Four equal wheels carry the two tracks of a pool robot; the front two are driven.
- The axle is 70.9 mm above the floor, and the track is 5 mm thick outside its inner face.
- The track is a T10 timing belt, 32 wide. Its teeth are 5.3 wide and 2.5 high, its cords lie 0.95 outside its inner face, and a central guide rib is 6 wide and 4 high. The rib alone must keep it on in turns.
- In the middle, an 18 mm bore takes an 8.5 mm long bush or gear spigot from each side. Their shoulders, up to 44 across, seat 7 mm inside the track's edges.
- The gear is held by three M4 screws on a 16 mm radius. Three 6 mm pins between them reach 11.5 mm into the wheel and pass 8 N m at peak.
- Runs wet in chlorinated water.
- 600 a year.

Axle height less track thickness gives a rim radius of 65.9 mm. Add 0.95 to the cords and the pitch circle is 420 mm round, exactly 42 teeth.

HDPE doesn't corrode and cuts easily. The wheel is turned from a slice of rod, then its tooth gaps are milled. They are 6.6 mm wide at the rim and 3.4 deep, with room round the belt's teeth.

There are no flanges. A groove 7 mm wide and 5 deep runs through the middle of the teeth and leaves the rib 0.5 mm a side and 1 mm below.

Both faces are dished 7 mm deep to the seats, which leaves a web of 18 mm for the two 8.5 mm shanks. The pins fit freely in 6.1 mm holes. At 8 N m each carries 8 / (3 x 0.016) = 167 N, or 2.4 MPa on the plastic. Rear wheels have the same holes, unused, so there is one part to stock.

CAD program (build123d, mm):

```python
"""Wheel."""

import math
from build123d import *

CLEAR = {3: 3.4, 4: 4.5, 5: 5.5, 6: 6.6, 10: 10.2}  # clearance holes
EDGE = 0.5  # lead-in chamfer
UP = (Align.CENTER, Align.CENTER, Align.MIN)
WHEEL_R = 65.9
WHEEL_W = 32
WHEEL_DISH_D, WHEEL_DISH, WHEEL_BORE = 108, 7, 18
WHEEL_TEETH, NOTCH_W, NOTCH_DEEP, NOTCH_ANGLE, NOTCH_R, RIB_GROOVE_W, RIB_GROOVE = 42, 6.6, 3.4, 25, 1.6, 7, 5  # T10 pulley
GEAR_SCREW_R = 16
DRIVE_PIN_D = 6
DRIVE_PIN_HOLE = 12.5
DRIVE_PIN_FIT = 0.1


def polar(r, angle, centre=(0, 0)):
    return (centre[0] + r * math.cos(math.radians(angle)), centre[1] + r * math.sin(math.radians(angle)))


def ring(r, count, start=0, centre=(0, 0)):
    return [polar(r, start + 360 * k / count, centre) for k in range(count)]


def tan(angle):
    return math.tan(math.radians(angle))


def outline(points):
    """A polygon from (u, v) or (u, v, radius) corners."""
    face = Face(Wire.make_polygon([(p[0], p[1], 0) for p in points]))
    for u, v, radius in (p for p in points if len(p) == 3):
        face = face.fillet_2d(radius, [min(face.vertices(), key=lambda c: math.hypot(c.X - u, c.Y - v))])
    return face if face.normal_at().Z > 0 else -face


def half_section(points):
    """The half section of a round piece from (r, z) corners; a third figure is a radius, or a chamfer if it is negative."""
    corners = []
    for before, p, after in zip(points[-1:] + points[:-1], points, points[1:] + points[:1]):
        if len(p) == 3 and p[2] < 0:
            corners += [tuple(a - p[2] * (b - a) / math.dist(p[:2], q[:2]) for a, b in zip(p[:2], q[:2])) for q in (before, after)]
        else:
            corners.append(p)
    return Plane.XZ * outline(corners)


def wheel_section():
    mid, dish, bore = WHEEL_W / 2, WHEEL_DISH_D / 2, WHEEL_BORE / 2
    inner = [(bore, WHEEL_DISH, -EDGE), (dish - WHEEL_DISH, WHEEL_DISH), (dish, 0), (WHEEL_R, 0, -1), (WHEEL_R, mid - RIB_GROOVE_W / 2), (WHEEL_R - RIB_GROOVE, mid - RIB_GROOVE_W / 2)]
    return half_section(inner + [(p[0], WHEEL_W - p[1], *p[2:]) for p in inner[::-1]])


def notch_outline():
    """The gap for one tooth of the belt, on +x, carried on past the rim."""
    rim = math.sqrt(WHEEL_R ** 2 - (NOTCH_W / 2) ** 2)
    half = lambda r: NOTCH_W / 2 + (r - rim) * tan(NOTCH_ANGLE)
    root, out = WHEEL_R - NOTCH_DEEP, WHEEL_R + 1
    return outline([(out, half(out)), (root, half(root), NOTCH_R), (root, -half(root), NOTCH_R), (out, -half(out))])


GEAR_SCREWS, DRIVE_PINS = ring(GEAR_SCREW_R, 3), ring(GEAR_SCREW_R, 3, 60)

with BuildPart() as wheel:
    revolve(wheel_section(), Axis.Z)
    with BuildSketch():
        with PolarLocations(0, WHEEL_TEETH):
            add(notch_outline())
    extrude(amount=WHEEL_W, mode=Mode.SUBTRACT)
    with Locations(*GEAR_SCREWS):
        Cylinder(CLEAR[4] / 2, WHEEL_W, align=UP, mode=Mode.SUBTRACT)
    with Locations(*[(*p, WHEEL_DISH) for p in DRIVE_PINS]):
        Cylinder((DRIVE_PIN_D + DRIVE_PIN_FIT) / 2, DRIVE_PIN_HOLE, align=UP, mode=Mode.SUBTRACT)

result = wheel.part
```
